In a gantry the level carriage carries the vertical one, back to back. This plate is the half of the joint that sits on the level carriage, which is 130 mm long and 120 mm high. From the carriage's middle, it offers M6 threads 54 mm above and below, at −33, 0 and 33 mm along, and 5 mm dowels 54 mm down and 10 mm left, and 54 mm up and 10 mm right. Left and right are as seen from the carriage, looking outward. A second plate, 164 mm long and 100 mm high, lies flat and centred on the outside, held by M6 screws 72 mm left and right and 36 mm up and down, with dowels at 72 mm on the level centreline. A cable bracket takes two M5 screws 66 mm up, 37 and 54 mm to the right. The joint carries 200 N and 25 N m and must return square after service; 100 a year.

A flat plate of 6061-T6, milled to 15 mm and anodised, does the whole job.

Because the second plate's edges reach 1 mm over their heads, the six carriage screws are sunk 9.5 mm. Their heads disappear, and 5.5 mm of plate stays under them. The second plate's screws lie beyond the carriage's ends, which sets the length of 164 mm, with 10 mm from screw to edge. Their M6 threads go right through.

The plate isn't symmetrical in height. It ends 63 mm below the middle, just past the carriage, but goes 78 mm up to give the cable bracket its two M5 threads.

Squareness comes from the dowels. Two reamed slip holes fit the carriage's pins, and two pins pressed 6 mm deep, 144 mm apart, guide the second plate. The screws only clamp. The 25 N m pull on rows 108 mm apart with 230 N, little for three M6.

The part in CadQuery (millimetres):

```python
"""Saddle plate. The origin lies on the carriage's face, at its middle; x points down, y left and z outward."""

import cadquery as cq

EAR_HOLE_X = 54
EAR_DOWEL_Y = 10
EAR_NEAR = 33
PLACE = {"X": 268, "guide": 268, "Y": 335, "Z": 325}
BEAM_X = 338
ADAPTER_W, ADAPTER_T, ADAPTER_R, ADAPTER_SINK, ADAPTER_JOIN = 164, 15, 6, 9.5, (72, 36)
SADDLE_BELOW = 63
SADDLE_ABOVE = 78
ARM_X = 31
ARM_SCREWS = (9, 26)
ARM_SCREW_Z = 66
CLEARANCE = {3: 3.4, 4: 4.5, 5: 5.5, 6: 6.6}
COUNTERBORE = {4: 8, 5: 10, 6: 11}
REAM_BEVEL = 0.3
DOWEL_L = 12
DOWEL_PRESS = 4.98
DOWEL_SLIP = 5.03
SADDLE_X = BEAM_X - PLACE["Y"]
SIDES = (-1, 1)

ear_dowel_places = [(s * EAR_HOLE_X, s * EAR_DOWEL_Y) for s in SIDES]
ram_dowel_places = [(0, s * ADAPTER_JOIN[0]) for s in SIDES]
bracket_places = [(-ARM_SCREW_Z, SADDLE_X - ARM_X - x) for x in ARM_SCREWS]

plate = (
    cq.Workplane("XY")
    .moveTo((SADDLE_BELOW - SADDLE_ABOVE) / 2, 0)
    .rect(SADDLE_BELOW + SADDLE_ABOVE, ADAPTER_W)
    .extrude(ADAPTER_T)
    .edges("|Z")
    .fillet(ADAPTER_R)
)

# carriage
plate = (
    plate.faces(">Z").workplane(origin=(0, 0, 0))
    .rarray(2 * EAR_HOLE_X, EAR_NEAR, 2, 3)
    .cboreHole(CLEARANCE[6], COUNTERBORE[6], ADAPTER_SINK)
)

# carriage dowel
plate = (
    plate.faces(">Z").workplane(origin=(0, 0, 0))
    .pushPoints(ear_dowel_places)
    .cskHole(DOWEL_SLIP, DOWEL_SLIP + 2 * REAM_BEVEL, 90)
)

# ram plate
plate = (
    plate.faces(">Z").workplane(origin=(0, 0, 0))
    .rarray(2 * ADAPTER_JOIN[1], 2 * ADAPTER_JOIN[0], 2, 2)
    .hole(6)
)

# ram plate dowel: the reamed hole, then the drilled hole that the reamer follows
plate = (
    plate.faces(">Z").workplane(origin=(0, 0, 0))
    .pushPoints(ram_dowel_places)
    .cskHole(DOWEL_PRESS, DOWEL_PRESS + 2 * REAM_BEVEL, 90, depth=DOWEL_L / 2)
    .pushPoints(ram_dowel_places)
    .hole(round(DOWEL_PRESS) - 0.2, DOWEL_L / 2 + 1)
)

# bracket
plate = (
    plate.faces(">Z").workplane(origin=(0, 0, 0))
    .pushPoints(bracket_places)
    .hole(5)
)

result = plate
```
